Carry 3 L/min of disinfectant from a pump up and over the edge of a basin.

Everything is measured from the bottom of the pump's outlet socket, on its vertical axis. The socket is a push-in type for 10 mm pipe, 16 mm deep. The basin's brim, with an 11 mm hole on the axis, has its top at 236 mm. The liquid in the basin stands at 216. The pipe must let go at 25 mm inward and 43 mm along the basin's wall from the axis, and must not siphon the basin back when the pump stops. A lid closes the space at 312.

The pipe should not be able to work out of its socket. There is fog and splashing all round. Quantity: 300 a year.

The outlet lies 50 mm from the pump's axis, since 25 and 43 make 50. One half-circle bow of 25 mm radius spans exactly that, with a straight leg at each end. At 2.5 times the diameter it is a normal bend for a 10 x 1 mm tube.

The long leg is 279 mm. That puts the top of the bow 3 mm under the lid, so the pipe can rise 3 mm at most and cannot leave a 16 mm socket. The lid does the work of a clip.

The short leg is 51 mm and ends at 228, 12 mm above the liquid. Air gets in when the pump stops, and nothing siphons back.

With an 8 mm bore, 3 L/min flows at 1 m/s. 316 stainless stands disinfectants based on hydrogen peroxide or quaternary ammonium. Chlorine-based ones pit it, and must not be used with this pipe. The steel is too hard for a push-in fitting's grab ring to bite well, so it is the lid that keeps the pipe in.

CAD program (CadQuery, mm):

```python
"""Feed pipe. z = 0 is the bottom of the pump's outlet socket, and x runs toward the pipe's outlet.
LID_Z, PUMP_Z, PIPE_CROWN and PIPE_END are heights above the floor, where the socket's bottom is at 412."""

import cadquery as cq

LID_Z = 724
PIPE_D = 10
PIPE_WALL = 1
PIPE_R = 25
PUMP_Z = 386
PIPE_SEAT = 26
PIPE_CROWN = LID_Z - PIPE_D / 2 - 3
PIPE_END = 640
PIPE_RISE = PIPE_CROWN - PIPE_R - PUMP_Z - PIPE_SEAT
PIPE_FALL = PIPE_CROWN - PIPE_R - PIPE_END

path = (
    cq.Workplane("XZ")
    .moveTo(0, 0)
    .lineTo(0, PIPE_RISE)
    .threePointArc((PIPE_R, PIPE_RISE + PIPE_R), (2 * PIPE_R, PIPE_RISE))
    .lineTo(2 * PIPE_R, PIPE_RISE - PIPE_FALL)
)

pipe = (
    cq.Workplane("XY")
    .circle(PIPE_D / 2)
    .circle(PIPE_D / 2 - PIPE_WALL)
    .sweep(path)
)

result = pipe
```
